Over the right wheel of a floor robot goes a hood that keeps grit from the electronics and limits the wheel arm's swing. Sizes are in mm: x forward from the axle at rest, y outward from the robot's middle, heights above the floor. The chassis opening spans x −37.5 to 73 and y 98.8 to 140.7, with its rim at 23. Bosses at that height, with pilots for 2.2 screws, stand at (−25, 147), (43, 147) and (13.3, 92.5). The 70 tyre turns at height 35. The motor, 24.4 across, crosses the inner wall; it swings from (58, 50.5) to (46, 46.8). At rest the arm's top, at x 0, y 128, height 49.4, needs a stop for 15 N. Fully dropped, its finger reaches (48.4, 67.4) at y 126, facing backward with 7 N, and must press a switch 5.8 thick with holes 6.5 apart. The arm's 4 mm pin at (60, 23) must be held down, and so must the 5 mm pivot of the roller unit at (25, 23), which ends in the inner wall at y 98.8 and turns by 4 degrees. 60,000 a year.

A box open at the bottom covers the wheel and draws straight off its core, so I mould it in ABS with 1.8 mm walls. The roof's underside is at 73 mm, 3 mm above the tyre.

The stops hang from that roof. The upper one is a rib 9 by 1.7 mm, reaching down to 49.3 mm, with a second rib across it because it is 24 mm long and would otherwise bend. The other stop stands behind the dropped finger. Beside it a peg and a screw hole hold the switch upside down, where the finger sweeps its lever.

The inner wall is cut away up to 65 mm, which leaves the motor over 2 mm above and at least 1.1 mm at the ends of its swing. But that opening is about 40 mm wide and 42 mm high, and the motor fills less than 5 of its nearly 17 cm²: some 12 cm² would stay open, and the hood alone would not keep grit from the electronics. So a rubber gaiter 0.3 mm thick closes the gap between motor, hood and chassis rim, with 18 mm of slack, for the motor turns with the arm and its top moves that far, and with its folds toward the robot's middle, clear of the tyre. I ask it of the arm's designer, because the motor carries it: its cuff is stretched over the motor's inner end before the arm goes in. Its flange, 3 mm wide, is glued to the rim before a clamp on the pin's inner end covers that, and to the hood once the hood is screwed down; a notch at the top lets out the switch's lead, and one at the bottom fits over the pin. At 0.3 mm the flange still goes, with its glue, into the 0.5 mm between clamp and hood. To seat the flange, the wall's face toward the middle is flat for 3 mm beside and above the opening. That is why the hood's corner ahead of the motor is square: a round one of 4 mm would begin before the opening ends. Three ears at the rim take the screws. A thickened block on the outer side has a half bore that closes over the pivot pin; another, 5.3 mm across in the inner wall, closes over the roller unit's pivot.

The model, in OpenSCAD:

```openscad
// Right wheel hood. The axle at rest is at x = -5, so x is 5 less than in the brief; z is the height above the floor. The left hood is drawn first, outward to +y, then mirrored: in the result outward is -y.

$fn = 96;

DRAFT = 0.6;
SMALL_CLEAR = 2.6;
PEG = 1.85;
PEG_PITCH = 6.5;
SWITCH_HIGH = 5.8;
LEVER_PRESSED = 5.8;
CASE_R = 13.9;
AXLE = [-5, 35];
ARM_PIVOT = [55, 23];
ARM_SLOPE = 15;
ARM_DROP = 26;
ARM_Y = 121.9;
FINGER = [64, 68];
ARM_PIN_Y = 93.4;
WELL = [-42.5, 68, 98.8, 140.7];
COLLAR_TOP = 23;
HOOD_ROOF = 73;
HOOD_EARS = [[-30, 147], [38, 147], [8.3, 92.5]];
REST_STOP = [-14, -5, 127.2, 128.9];
FLOAT_PIVOT = [20, 23];

WALL = 1.8;
EAR_R = 2.8;

function swung(point, pivot, angle) =
    let (d = point - pivot)
    pivot + [d[0] * cos(angle) - d[1] * sin(angle), d[0] * sin(angle) + d[1] * cos(angle)];

FINGER_DROPPED = swung(FINGER, ARM_PIVOT, ARM_DROP);
DROP_SWITCH = [FINGER_DROPPED[0] - 2 - LEVER_PRESSED, 116.5, FINGER_DROPPED[1]];
DROP_PEG = [DROP_SWITCH[0], DROP_SWITCH[1] + PEG_PITCH / 2];
DROP_SCREW = [DROP_SWITCH[0], DROP_SWITCH[1] - PEG_PITCH / 2];

// A rectangle drawn from z0 to z1; it narrows toward z1.
module block(x0, x1, y0, y1, z0, z1) {
    high = abs(z1 - z0);
    inset = high * tan(DRAFT);
    translate([(x0 + x1) / 2, (y0 + y1) / 2, z0])
        rotate([z1 < z0 ? 180 : 0, 0, 0])
            linear_extrude(height = high, scale = [1 - 2 * inset / (x1 - x0), 1 - 2 * inset / (y1 - y0)])
                square([x1 - x0, y1 - y0], center = true);
}

module cone(at, d, z0, z1, draft = DRAFT) {
    high = abs(z1 - z0);
    translate([at[0], at[1], z0])
        rotate([z1 < z0 ? 180 : 0, 0, 0])
            cylinder(h = high, r1 = d / 2, r2 = d / 2 - high * tan(draft));
}

// A cylinder along y, centred on at = [x, z].
module along_y(d, at, y0, y1) {
    translate([at[0], y0, at[1]])
        rotate([-90, 0, 0])
            cylinder(h = y1 - y0, d = d);
}

module shell() {
    x0 = WELL[0];
    x1 = WELL[1];
    y0 = WELL[2];
    y1 = WELL[3];
    r = 4;
    well_r = 2.2;
    difference() {
        // the corner ahead of the motor's opening is square, so that the flange of the motor's gaiter lies flat beside it
        hull() {
            for (at = [[x0 - WALL + r, y0 - WALL + r], [x1 + WALL - r, y1 + WALL - r], [x0 - WALL + r, y1 + WALL - r]])
                cone(at, 2 * r, COLLAR_TOP, HOOD_ROOF + WALL);
            block(x1 + WALL - 2 * r, x1 + WALL, y0 - WALL, y0 - WALL + 2 * r, COLLAR_TOP, HOOD_ROOF + WALL);
        }
        hull()
            for (x = [x0 + well_r, x1 - well_r], y = [y0 + well_r, y1 - well_r])
                cone([x, y], 2 * well_r, COLLAR_TOP - 0.01, HOOD_ROOF);
        block(26.5, x1 - 1.4, y0 - 4, y0 + 1, COLLAR_TOP - 1, 65);
    }
}

module ear(at) {
    wall = at[1] > WELL[3] ? WELL[3] + 0.9 : WELL[2] - 0.9;
    translate([0, 0, COLLAR_TOP])
        linear_extrude(height = 1.8) {
            translate(at) circle(r = EAR_R);
            translate([at[0] - EAR_R, min(at[1], wall)])
                square([2 * EAR_R, abs(at[1] - wall)]);
        }
}

module left_wheel_hood() {
    seat = DROP_SWITCH[2] + SWITCH_HIGH / 2;
    fx = FINGER_DROPPED[0];
    fz = FINGER_DROPPED[1];
    top = AXLE[1] + CASE_R / cos(ARM_SLOPE);
    difference() {
        union() {
            shell();
            for (at = HOOD_EARS) ear(at);
            block(ARM_PIVOT[0] - 4, ARM_PIVOT[0] + 4, WELL[3] + 1, ARM_PIN_Y + 51.8, COLLAR_TOP, COLLAR_TOP + 4);
            // stops of the arm at rest and dropped, and the seat of the drop switch
            block(REST_STOP[0], REST_STOP[1], REST_STOP[2], REST_STOP[3], HOOD_ROOF + 1, top - 0.08);
            block(AXLE[0] - 5.3, AXLE[0] - 3.6, ARM_Y - 1, REST_STOP[2] + 0.8, HOOD_ROOF + 1, top + 1);
            block(fx - 10, fx - 1.93, ARM_Y + 3.4, ARM_Y + 5, HOOD_ROOF + 1, fz - 1);
            for (at = [DROP_PEG, DROP_SCREW]) cone(at, 4.4, HOOD_ROOF + 1, seat);
            cone(DROP_PEG, PEG, seat + 1, seat - 3, 0);
        }
        for (at = HOOD_EARS) cone(at, SMALL_CLEAR, COLLAR_TOP - 1, COLLAR_TOP + 3, 0);
        cone(DROP_SCREW, 1.5, seat - 1, HOOD_ROOF + 3, 0);
        along_y(4.1, ARM_PIVOT, 135, ARM_PIN_Y + 50.2);
        along_y(5.3, FLOAT_PIVOT, 95, 100);
    }
}

mirror([0, 1, 0]) left_wheel_hood();
```
